- An arch over the body of a mowing robot. It carries the rear lid's two hinges and joins the tops of two side posts.
- Datum: centreline (y), ground (z), and x toward the tail.
- Posts: tops at z 548, y ±347, around x 183.
- Covers: the front cover ends at x 163.5 and the lid begins at x 225. Inside, the lid runs upright to z 574, then slopes in to y ±259 at z 648, then lies flat, with its top at z 650. The front cover's end lies 2 mm lower and 4.5 mm further in on each side. The arch must follow them, with its top level with the lid's, since each hinge lies on both. At each hinge the front cover has a notch, 63 mm wide, that reaches forward to x 145.5.
- Hinges: pins at x 223.5, centred on y ±170. Each fixed leaf takes two M6 screws at x 205.5, 36 mm apart across the machine.
- Load: a lid of about 2 kg, and 5 N m of friction from each hinge.
- Outdoors, rain. 150 a year.

Hinge friction tries to twist the arch each time the lid moves, so twist sets the thickness. In 4 mm S235, 57 mm wide, 5 N m over the 204 mm from a hinge to the shoulder turns it by about 0.6 degrees. Sheet of 2 mm would turn eight times as far, and the lid would no longer meet its edge evenly.

One laser-cut strip with four bends follows the section of the covers. It runs from x 165 to 222, which leaves a gap of 1.5 mm to the front cover and 3 mm to the lid. Its feet are welded to the posts at z 548.

Four 8.7 mm holes take M6 clinch nuts, so the hinges screw on from above and nobody has to hold a nut inside. Ahead of each hinge an ear, 60 mm wide, reaches 18 mm forward.

The model, in OpenSCAD:

```openscad
// Strap.

$fn = 96;

SIDES = [-1, 1];  // left, right
PLATE = 4;  // sheet of the strap
BEND = PLATE;  // inner radius of the bends
SIDE_Y = 348;
SHOULDER_Z = 572;
TOP_Z = 646;
BEVEL = 89;
WALL_TOP = 548;
STRAP_FRONT = 165;
STRAP_REAR = 222;
PANEL_GAP = 1.5;
HINGE_X = STRAP_REAR + PANEL_GAP;
HINGE_Y = 170;
STRAP_EAR_L = 18;  // ahead of each hinge
STRAP_EAR_W = 60;
STRAP_EAR_R = 8;
CLINCH_M6 = 8.7;
TORQUE_HINGE_PX = 36;  // screw pitch across the pin
TORQUE_HINGE_PY = 36;  // screw pitch along the pin
eps = 0.5;

// The space under the strap, drawn in by the bend radius and run on below the walls.
module core() {
    low = WALL_TOP - 20;
    half = [[SIDE_Y - 1, low], [SIDE_Y - 1, SHOULDER_Z], [SIDE_Y - BEVEL, TOP_Z]];
    offset(delta = -BEND)
        polygon(concat(half, [for (i = [2:-1:0]) [-half[i][0], half[i][1]]]));
}

// Section of the folded sheet, across the strap.
module section() {
    difference() {
        offset(r = BEND + PLATE) core();
        offset(r = BEND) core();
        translate([-SIDE_Y - 50, WALL_TOP - 50])
            square([2 * (SIDE_Y + 50), 50]);
    }
}

module strap_ears() {
    for (side = SIDES)
        translate([STRAP_FRONT, side * HINGE_Y, TOP_Z])
            linear_extrude(PLATE)
                offset(r = STRAP_EAR_R)
                    square([2 * (STRAP_EAR_L - STRAP_EAR_R), STRAP_EAR_W - 2 * STRAP_EAR_R], center = true);
}

module hinge_holes() {
    for (side = SIDES, k = SIDES)
        translate([HINGE_X - TORQUE_HINGE_PX / 2, side * HINGE_Y + k * TORQUE_HINGE_PY / 2, TOP_Z - eps])
            cylinder(d = CLINCH_M6, h = PLATE + 2 * eps);
}

difference() {
    union() {
        translate([STRAP_FRONT, 0, 0])
            rotate([90, 0, 90])
                linear_extrude(STRAP_REAR - STRAP_FRONT)
                    section();
        strap_ears();
    }
    hinge_holes();
}
```
